- Holds a tiny camera module and lets the pilot tilt it by finger, from level to 45° down.
- Datum: the middle of the tilt axis, lens level.
- Module: a body 6.5 mm square and 5 long, from 3 ahead of the axis to 2 behind, with a barrel 5.4 mm across that reaches 5.9 ahead. A flat flex lead leaves at the back. It is bonded in.
- Camera case: two saddles, 6.8 to 8.3 mm either side of centre, bored 3.15 mm. A 3 x 1 mm O-ring goes between each saddle and this part and needs a fifth of squeeze.
- Opening in the case: 12.5 mm wide.
- Fixed stops, 4.7 mm either side of centre: one 7.2 behind the axis with its top 0.9 below it; the other 5.0 behind and 6.3 above, for the 45° position.
- A circuit board begins 9.4 mm behind the axis.
- The lens glass should be guarded from touch. 30,000 a year.

A drum keeps nearly the same gap to the opening in the case at every angle, so the body is a cylinder 11.4 mm across on the tilt axis. At 12 mm long it leaves 0.8 mm to each saddle, which squeezes the 1 mm rings by a fifth.

Trunnions of 3 mm stand out 2.3 mm at each end and turn in the saddles. The module slides in from behind into a square pocket with 0.05 mm of play. The drum is cut flat 3 mm behind the axis, which leaves the flex lead free to move. A round bezel reaches 6.2 mm ahead, 0.3 mm past the barrel, so that a fingertip meets plastic before glass.

Two tabs, 1.8 mm square, reach 8 mm back and meet the stops at both ends of the tilt.

It is moulded in ABS, parted through the trunnions. Pocket, bezel and tabs all lie along the mould's opening direction.

The part in CadQuery (millimetres):

```python
"""Lens head. About its tilt axis, looking along -Y."""

import math
import cadquery as cq

DRAFT = 1
EYE_D = 11.4
EYE_W = 12
TAB_X, TAB_W, TAB_L, TAB_T = 4.7, 1.8, 8, 1.8  # the tilt's stops
TRUNNION_D = 3
TRUNNION_L = 2.3
BEZEL_D = 8
BEZEL_OUT = 6.2
MODULE_W, MODULE_L, MODULE_Y, BARREL_D = 6.5, 5, -3, 5.4


def tan(degrees):
    return math.tan(math.radians(degrees))


def peg(tip, root, d, draft=0.6):
    """A round boss or core pin along Y, d across at its tip and growing toward its root."""
    wide = d + 2 * abs(root - tip) * tan(draft)
    return (
        cq.Workplane("XY")
        .polyline([(0, tip), (d / 2, tip), (wide / 2, root), (0, root)])
        .close()
        .revolve(360, (0, 0, 0), (0, 1, 0))
    )


AFT = cq.Plane(origin=(0, 0, 0), xDir=(-1, 0, 0), normal=(0, 1, 0))  # its Z points aft and its Y up


def pad(tip, root, w, l, draft=0.6):
    """A rib, pad or window along Y, w by l at its tip and growing toward its root."""
    grow = abs(root - tip) * tan(draft)
    return (
        cq.Workplane(AFT)
        .workplane(offset=tip)
        .rect(w, l)
        .workplane(offset=root - tip)
        .rect(w + 2 * grow, l + 2 * grow)
        .loft(ruled=True)
    )


def module_pocket():
    return pad(MODULE_Y, EYE_D / 2, MODULE_W + 0.05, MODULE_W + 0.05)


half = EYE_W / 2
back = MODULE_Y + MODULE_L + 1

# the drum's ends are drafted from the parting through the axis
outline = (
    cq.Workplane("XY")
    .polyline([
        (half, 0),
        (half - back * tan(DRAFT), back),
        (-half + back * tan(DRAFT), back),
        (-half, 0),
        (-half + EYE_D * tan(DRAFT), -EYE_D),
        (half - EYE_D * tan(DRAFT), -EYE_D),
    ])
    .close()
    .extrude(EYE_D, both=True)
)
head = cq.Workplane("YZ").circle(EYE_D / 2).extrude(half + 1, both=True).intersect(outline)

trunnions = cq.Workplane("YZ").circle(TRUNNION_D / 2).extrude(half + TRUNNION_L, both=True)
head = head.union(trunnions).union(peg(-BEZEL_OUT, -2, BEZEL_D, 3))

for side in (1, -1):
    head = head.union(pad(TAB_L, 2, TAB_W, TAB_T).translate((side * TAB_X, 0, 0)))

head = head.cut(module_pocket()).cut(peg(MODULE_Y, -BEZEL_OUT - 1, BARREL_D + 0.1, 2))

result = head
```
